A flexible temperature probe, 1.5 mm thick, has to be led from the service side of a furnace gas head into a 3.3 mm well in its water-warmed block, at about 70 °C; 120 guides a year are needed. Measured from the centre of the head's top cover, with x towards the service side, the well opens at x -22, y -18.5 mm in a socket 4.8 mm wide and 3.5 mm deep, and the probe enters along x at x 91, y -10 mm, 226 mm above the cover. The guide crosses gas lines up to 216 mm high, stays below a purge pipe at 242 mm, takes a rubber hose of 4.6 mm bore and 9 mm outside over its upper part, and stands free under a 5 N pull on the probe's lead towards the service side.

The probe needs a smooth path from a mouth at the side to a well far below it, so one bent tube does the whole job. I use 316L tube, 4.76 x 0.7 mm, CNC bent and passivated. It fits the 4.8 mm socket, stretches the 4.6 mm hose, and its 3.36 mm bore leaves a ledge of only 0.03 mm at the well for the probe's tip to catch on.

All bends have a 14 mm radius, which one bending tool makes. The 8.5 mm sideways offset is taken by a leg that slants gently over 50 mm of height. The top run lies 233 mm above the cover, so that even the 9 mm hose clears the gas lines by 12 mm; it then drops 7 mm to the mouth.

A pull of 5 N bends the foot with 5 x 226 / 8.0 mm³ = 141 MPa, below the 205 MPa or so at which 316L yields.

The model, in CadQuery:

```python
"""Probe guide. The origin lies under the centre of the cover, 65 mm below its top."""

import cadquery as cq

BLOCK_H = 46
BLOCK_Z = 11
SOCKET_H = 3.5
COVER_T = 8
COVER_Z = BLOCK_Z + BLOCK_H
COVER_TOP = COVER_Z + COVER_T
LINE_Z = COVER_TOP - SOCKET_H
PROBE_PORT = (-22, -18.5)
PURGE_D = 4.76
PURGE_WALL = 0.7
GUIDE_Y = -10
GUIDE_Z = 298
GUIDE_END_Z = 291
GUIDE_R = 14
GUIDE = [(*PROBE_PORT, LINE_Z), (*PROBE_PORT, 110),  # jog
         *[(x, GUIDE_Y, z) for x, z in ((PROBE_PORT[0], 160), (PROBE_PORT[0], GUIDE_Z), (68, GUIDE_Z), (83, GUIDE_END_Z), (91, GUIDE_END_Z))]]
corners = GUIDE
d = PURGE_D
wall = PURGE_WALL
radius = GUIDE_R

path = cq.Wire.makePolygon([cq.Vector(*p) for p in corners]).fillet(radius)

tube = (
    cq.Workplane("XY", origin=corners[0])
    .circle(d / 2)
    .circle(d / 2 - wall)
    .sweep(path)
)

result = tube
```
